A robot's right hand has a round electronics shell at its wrist, and the palm stands on what closes it. Positions are in mm from the shell's axis, x to the thumb side. The shell is 88 across with a 76 bore, and has M2.5 threads on an 82 circle at 55°, 125°, 225° and 270°. The palm's M3 threads are at (−3, 16), (8, 22) and (19, 16).

The thumb turns in a flanged bush, 10 across, at (15, −17). A small drive hangs inside, flat against this part, with M1.6 threads at x 0.5 and −19.5, y −11.3 and −4.7. Leads with plugs up to 8 across come through at (20, 3.8), (6, 3.8), (−30.5, 9.5) and (31, −7.5). The palm is loaded with up to 40 N, 75 above. Round the thumb, moving parts pass 1 above the top, so nothing else may stand proud there. Sixty a year, indoors.

One disc has to place palm, thumb and drive to each other, so it is a turned 6061 plate with all holes drilled in one pattern. It is 4 mm thick over the shell's rim and 92 mm across. A spigot 1 mm deep and 75.96 mm wide centres it in the bore.

The bush is pressed into 5 mm of metal, through plate and spigot. The drive's screws enter from above; their heads sink 2 mm, which keeps the 1.6 mm heads below the moving parts and leaves 3 mm of metal to clamp.

The palm is screwed from below with three M3 screws, so its foot stays clear of heads. The load's 3 N·m is small for them. The four lead holes are 10 mm, to take rubber grommets that still pass an 8 mm plug.

CAD program (CadQuery, mm):

```python
"""Right wrist lid. The origin lies on the shell's axis, 40 below the lid's top; thumb, palm screws and lead holes are listed from a point PALM_Y behind that axis, and moved there when they are cut."""

import math
import cadquery as cq

CLEAR = {1.6: 1.8, 2: 2.4, 2.5: 2.9, 3: 3.4, 4: 4.5, 6: 6.6, 8: 9}
SLIP = 0.04
WRIST_RIM = 92
WRIST_TOP = 40
LID_T = 4
WRIST_BORE = 76
WRIST_SCREWS = (55, 125, 225, 270)
WRIST_CIRCLE = 82
PALM_Y = 13  # the plane of the knuckles lies so far behind the wrist's axis
THUMB_LEVER = 9
DRIVE = dict(holes=(3, 23), pair=(-3.3, 3.3), opposing_gap=11.5)
THUMB_AXIS = (15, -30)
THUMB_BUSH = (10, 12, 14)
FOOT_SCREWS = ((-3, 3), (8, 9), (19, 3))


def polar(circle, angles):
    """Places on a bolt circle of this diameter."""
    return [(circle / 2 * math.cos(math.radians(a)), circle / 2 * math.sin(math.radians(a))) for a in angles]


NEAR_HOLES = [(x, z) for z in DRIVE["holes"] for x in DRIVE["pair"]]
WRIST_RIM_Z = WRIST_TOP - LID_T

LID_WAY, LID_WAYS = 10, ((20, -9.2), (6, -9.2), (-30.5, -3.5), (31, -20.5))  # for index, middle finger, ring with little finger, and thumb; a lead passes its grommet with the plug on
OPPOSING_DRIVE = (THUMB_AXIS[0] - DRIVE["opposing_gap"], THUMB_AXIS[1] + THUMB_LEVER)  # under the lid
OPPOSING_SCREWS = [(OPPOSING_DRIVE[0] - z, OPPOSING_DRIVE[1] + x) for x, z in NEAR_HOLES]

pilot = (
    cq.Workplane("XY", origin=(0, 0, WRIST_RIM_Z - 1))
    .circle((WRIST_BORE - SLIP) / 2)
    .extrude(1)
    .faces("<Z")
    .chamfer(0.3)
)

part = (
    cq.Workplane("XY", origin=(0, 0, WRIST_RIM_Z))
    .circle(WRIST_RIM / 2)
    .extrude(LID_T)
    .faces("<Z")
    .chamfer(0.4)
    .faces(">Z")
    .chamfer(0.8)
    .union(pilot)
)

part = (
    part.faces(">Z")
    .workplane(origin=(0, 0, WRIST_TOP))
    .pushPoints(polar(WRIST_CIRCLE, WRIST_SCREWS))
    .hole(CLEAR[2.5])
)

part = (
    part.faces(">Z")
    .workplane(origin=(0, PALM_Y, WRIST_TOP))
    .pushPoints(LID_WAYS)
    .hole(LID_WAY)
    .pushPoints(FOOT_SCREWS)
    .hole(CLEAR[3])
    .pushPoints([THUMB_AXIS])
    .hole(THUMB_BUSH[0] - 0.03)
    .pushPoints(OPPOSING_SCREWS)
    .cboreHole(CLEAR[1.6], 3.3, LID_T - 2)
)

result = part
```
